A motor stator's slots must be shut after winding so that no wire can slip out into the rotor's gap.

- Slot: 100 mm long, between parallel 6.2 mm teeth, closed toward the bore by tooth lips at 37 mm radius, with a 2.5 mm mouth between them.
- A 0.3 mm film liner, with 0.05 mm of resin behind it, already covers the slot's sides and floor and ends at the lips.
- The wires are in place; the piece goes in from the end of the stack.
- End turns begin 4 mm beyond the stack.
- 300 V supply, up to 155 °C, resin-filled afterwards.
- 18 slots a motor, 3,000 motors a year: 54,000 pieces.

A flat strip would close the mouth but leave an open seam along each edge, where a wire could reach the tooth. This wedge is a shallow U instead. Its back lies under the tooth lips and its legs run about 4 mm down inside the liner, so the two films overlap.

The back is about 6 mm wide, so it laps the lips by some 1.7 mm on either side of the 2.5 mm mouth. The legs follow the slot's taper, with 0.05 mm left for resin between them and the liner. The creases have a 0.8 mm outside radius.

It is 0.3 mm flexible PET laminate of class F, cut with a steel-rule die and creased hot. The length is 106 mm, 3 mm beyond the iron at each end, which keeps the insulation closed where the wires leave the slot.

The part in CadQuery (millimetres):

```python
"""Slot wedge."""

import math
import cadquery as cq

SLOTS = 18
SHEET, SHEETS = 0.5, 200
STACK = SHEET * SHEETS
SLOT = dict(top=37, tooth=6.2)
FILM = 0.3
CUFF = 3
RESIN = 0.05
WEDGE_LAP, WEDGE_R = 4, 0.8  # the wedge's legs lie inside the liner


def lean(height, angle):
    return height * math.tan(math.radians(angle))


def slot_half(x, tooth, lining):
    return lean(x, 180 / SLOTS) - (tooth / 2 + lining) / math.cos(math.pi / SLOTS)


def u_corners(tips, back, tooth, lining):
    """A U whose legs lie along the teeth."""
    narrow, wide = slot_half(tips, tooth, lining), slot_half(back, tooth, lining)
    return [(tips, -narrow), (back, -wide), (back, wide), (tips, narrow)]


def wedge_corners(inset=0):
    return u_corners(SLOT["top"] + WEDGE_LAP, SLOT["top"] + RESIN + inset, SLOT["tooth"], 2 * RESIN + FILM + inset)


def wedge(inset=0):
    """A solid wedge, rounded along the two edges of its back."""
    return (
        cq.Workplane("XY", origin=(0, 0, -CUFF))
        .polyline(wedge_corners(inset))
        .close()
        .extrude(STACK + 2 * CUFF)
        .edges("|Z")
        .edges("<X")
        .fillet(WEDGE_R - inset)
    )


outer = wedge()
inner = wedge(FILM)

result = outer.cut(inner)
```
